- A body hoop of box section, 30 deep with 3 mm walls, is bolted flat against a mower's tub by M12 bolts that pass through its 30 mm depth.
- This piece keeps each bolt from crushing the box.
- Bolt: M12, class 8.8, up to 40 kN of clamping force; its flange is 26.6 across and should still bear on the box.
- The holes in the box can be cut to suit. The piece must stay in place when the hoop is taken off.
- Outdoors, painted with the hoop.
- Four per machine, 800 a year.

The simplest support is a tube as long as the box is deep, 30 mm, so that the clamping force passes straight through it. The bore is 13.5 mm, the usual clearance for M12.

The outside is 22 mm. With its edges broken by 0.5, the end face has π/4 × (21² − 13.5²) = 203 mm², so 40 kN gives 197 MPa against a yield of 345, which is S355's value in bar over 16 mm thick. The bolt's 26.6 mm flange still overlaps the box wall all round.

It is turned from 22 mm bar, which needs no cut on the outside. The steel is S355 rather than a free-cutting grade, because the sleeve is welded into the hoop, and sulphur or lead would spoil the weld. The weld is ground flush with the box, as a bead would keep the bolt's flange or the tub from seating on the sleeve.

The part in build123d (millimetres):

```python
"""Hoop sleeve."""

from build123d import *

CLEAR = {3: 3.4, 6: 6.6, 8: 9, 10: 11, 12: 13.5, 16: 17.5, 20: 21}
HOOP_DEPTH = 30
HOOP_SLEEVE_D = 22
bore = CLEAR[12]
outside = HOOP_SLEEVE_D
length = HOOP_DEPTH
edge = 0.5

with BuildPart() as sleeve:
    with BuildSketch():
        Circle(outside / 2)
        Circle(bore / 2, mode=Mode.SUBTRACT)
    extrude(amount=length)
    if edge:
        chamfer(sleeve.edges().filter_by(GeomType.CIRCLE).sort_by(SortBy.RADIUS)[2:], edge)

result = sleeve.part
```
